Holds a cabinet door shut. It sits on a spindle with an 8 mm square, 2.46 long, below a shoulder about 11.7 across, and is clamped by an M5 screw with a 12 mm washer.

Take the spindle's axis as origin, seen from the front, y up. With the door shut the cam points down and bears on a fixed steel lip. The lip slopes at 20 degrees, lies between y -15.5 and -28.5, and should be touched at y -25. To open, the cam turns 90 degrees anticlockwise and must clear the lip completely.

The only stop is a fixed post that fills x -12.2 to -8 and y -13.5 to -4. The cam must meet it at both ends of the turn. The door's edge wall is at x -23.

Somebody pulling at the locked door loads the tip with 100 N, and a hand on the handle can drive the cam onto its stop with 8 N·m. Indoors, 2,000 a year.

The post fixes most of the outline. Pointing down, the cam's flank must touch x -8, so the tongue is 16 mm wide on centre. After the quarter turn something must land on the post's top at y -4. A tail opposite the tongue does this: 8 mm wide, so its flank is 4 mm off centre, and 13 mm long, to lie across the full width of the post.

The tongue reaches 25 mm and has a round end. Turned level, its lower flank is at y -8, 7.5 mm clear of the lip.

A 100 N pull at the tip acts 20.9 mm from the edge of the square hole, where only 16 - 8.2 = 7.8 mm of the width is left. On 7.8 x 2.66 mm that is 2,090 / 9.2 = about 227 MPa, counting no help from the washer. I choose S355, which yields at 355 MPa, so that a harder tug, up to about 150 N, still doesn't bend it. The sheet is 0.2 mm thicker than the square is long, so the screw clamps the cam itself.

The part is flat, so it is laser cut with an 8.2 mm square hole, tumbled to take the burr off the sliding edge, and zinc plated.

The part in FreeCAD (millimetres):

```python
"""Door cam, about the spindle's axis. The tongue is drawn pointing up, half a turn from its place with the door shut;
the face at z = 0 lies against the spindle's shoulder."""

import FreeCAD as App
import Part
from FreeCAD import Vector

HEAVY = 2.66
SQUARE = 8
CAM_W = 16
DOOR_CAM_L = 25
CAM_TAIL = (8, 13)


def cam_outline(length, width=CAM_W, square=SQUARE):
    """A round-ended strip that reaches length along y from the centre of its square hole."""
    r = width / 2
    top = length - r
    strip = Part.Wire([
        Part.LineSegment(Vector(r, 0, 0), Vector(r, top, 0)).toShape(),
        Part.Arc(Vector(r, top, 0), Vector(0, length, 0), Vector(-r, top, 0)).toShape(),
        Part.LineSegment(Vector(-r, top, 0), Vector(-r, 0, 0)).toShape(),
        Part.Arc(Vector(-r, 0, 0), Vector(0, -r, 0), Vector(r, 0, 0)).toShape(),
    ])
    side = square + 0.2
    hole = Part.makePlane(side, side, Vector(-side / 2, -side / 2, 0))
    return Part.Face(strip).cut(hole).Faces[0]


tail_length = CAM_TAIL[1] - SQUARE / 2 - 1
tail = Part.makeBox(CAM_TAIL[0], tail_length, HEAVY, Vector(-CAM_TAIL[0] / 2, -CAM_TAIL[1], -HEAVY))

cam = cam_outline(DOOR_CAM_L).extrude(Vector(0, 0, -HEAVY)).fuse(tail).removeSplitter()

result = cam
Part.show(result)
```
